Needed: 4,000 a year of the nut that closes a metal gasket face seal. It stays captive on a stainless gland. Distances run forward from the rear face of the gland's thrust collar.

- The collar is 12.65 mm in diameter and 2 mm long, with an 11.4 mm head ahead of it. Behind it is an 8.9 mm neck, 2.7 mm long with a 0.4 mm root fillet, then a 7.9 mm shank.
- The gland's sealing tip is at 4.8 mm. The gasket, 11.9 mm across and 0.7 mm thick, sits against it.
- The stainless male port is 9/16-18 UNF. When tight, its thread starts at 6.7 mm, and it is clear to 19 mm.
- A fixed hexagon 20.4 mm behind the datum stops the nut's backward slide. The sealing tip must then be bare.
- Pull: 11 kN, by spanner, repeated 20 times without seizing.
- Helium must reach the gasket's edge from outside.
- Everything stays within a 25 mm circle. Bakes reach 200 °C.

The spanner flats come free with drawn hexagon bar, so the nut is turned from 316 at 19.05 mm across flats. It is 22.0 mm across corners, inside the 25 mm circle, with 2.4 mm of wall over the thread.

A 3.1 mm flange takes the pull and shears at 88 MPa. Its 9.1 mm hole centres on the neck with 0.2 mm of play and runs loose on the shank. A 0.3 mm chamfer clears the neck's fillet.

The chamber is 12.9 mm across, just over the collar. The thread starts 6.5 mm ahead of the thrust face, so the port's thread never reaches its end. Two opposite 2.4 mm holes, centred 5.1 mm ahead, open at the gasket's edge and miss the thread by 0.2 mm.

At 20.6 mm long, the nut slides back until the sealing tip stands 4.6 mm clear. Stainless on stainless galls, so the inside is silver plated, about 5 µm.

The model, in build123d:

```python
"""Female nut. Its rear face is at z = 0; the brief's datum is the thrust face, at z = 3.1."""

from math import cos, radians, tan
from build123d import *

def slope(degrees):
    return tan(radians(degrees))


HEX_BEVEL = 30  # degrees, at both ends of the hexagon
EDGE = 0.2
HEAD_L = 4.8
FEMALE_AF, FEMALE_L = 19.05, 20.6
FEMALE_COLLAR_D, FEMALE_COLLAR_L, FEMALE_COLLAR_R = 18.2, 2.6, 0.5
FEMALE_HOLE, FEMALE_HOLE_CHAMFER = 9.1, 0.5
FEMALE_THREAD = 14.29
FEMALE_THREAD_L = 11.0
FEMALE_CORE = 12.9  # gasket chamber, at the thread's minor diameter
FEMALE_MOUTH = 14.8  # countersink
BEAD_DEPTH = 12.7  # mouth to bead with the nut drawn up
FEMALE_FLANGE = FEMALE_L - BEAD_DEPTH - HEAD_L
FLANGE_CHAMFER = 0.3  # clears the gland's fillet
PORT_D, PORT_MOUTH, PORT_Z = 2.4, 2.6, 8.2


def bevel(flats, d, z, angle):
    """(diameter, z) steps from d out past a hexagon's corners; a negative angle falls."""
    beyond = flats / cos(radians(30)) + EDGE
    return [(d, z), (beyond, z + (beyond - d) / 2 * slope(angle))]


def half_section(steps):
    """Outline between the axis and a run of (diameter, z) steps."""
    return [(0, steps[0][1]), *[(d / 2, z) for d, z in steps], (0, steps[-1][1])]


def corner(sketch, d, z):
    return sketch.vertices().sort_by_distance((d / 2, z, 0))[0]


FEMALE_INSIDE = [(FEMALE_HOLE, FEMALE_FLANGE - FLANGE_CHAMFER), (FEMALE_HOLE + 2 * FLANGE_CHAMFER, FEMALE_FLANGE),
                 (FEMALE_CORE, FEMALE_FLANGE)]


def union_nut(flats, length, collar, hole_chamfer, inside, thread):
    """Collar at z = 0, threaded mouth on top."""
    collar_d, collar_l, collar_r = collar
    thread_d, thread_l, mouth_d = thread
    hole_d, core_d = inside[0][0], inside[-1][0]
    with BuildPart() as nut:
        with BuildSketch():
            RegularPolygon(flats / 2, 6, major_radius=False)
        extrude(amount=length)
        with BuildSketch(Plane.XZ) as outside:  # collar and both bevels
            Polygon(*half_section([
                (collar_d, 0), *bevel(flats, collar_d, collar_l, HEX_BEVEL),
                *bevel(flats, flats - EDGE, length, -HEX_BEVEL)[::-1]]), align=None)
            fillet(corner(outside, collar_d, 0), collar_r)
        revolve(axis=Axis.Z, mode=Mode.INTERSECT)
        with Locations(Plane.XY.reverse()):
            CounterSinkHole(hole_d / 2, hole_d / 2 + hole_chamfer, counter_sink_angle=90)
        with BuildSketch(Plane.XZ):  # thrust shoulder and chamber
            Polygon(*half_section([*inside, (core_d, length)]), align=None)
        revolve(axis=Axis.Z, mode=Mode.SUBTRACT)
        with Locations((0, 0, length)):  # thread
            CounterSinkHole(thread_d / 2, mouth_d / 2, thread_l, counter_sink_angle=90)
    return nut.part


FEMALE_NUT = dict(flats=FEMALE_AF, length=FEMALE_L, collar=(FEMALE_COLLAR_D, FEMALE_COLLAR_L, FEMALE_COLLAR_R),
                  hole_chamfer=FEMALE_HOLE_CHAMFER, inside=FEMALE_INSIDE, thread=(FEMALE_THREAD, FEMALE_THREAD_L, FEMALE_MOUTH))

with BuildPart() as nut:
    add(union_nut(**FEMALE_NUT))
    with Locations(*[Plane((0, side * FEMALE_AF / 2, PORT_Z), z_dir=(0, side, 0)) for side in (1, -1)]):
        CounterSinkHole(PORT_D / 2, PORT_MOUTH / 2, FEMALE_AF / 2, counter_sink_angle=90)

result = nut.part
```
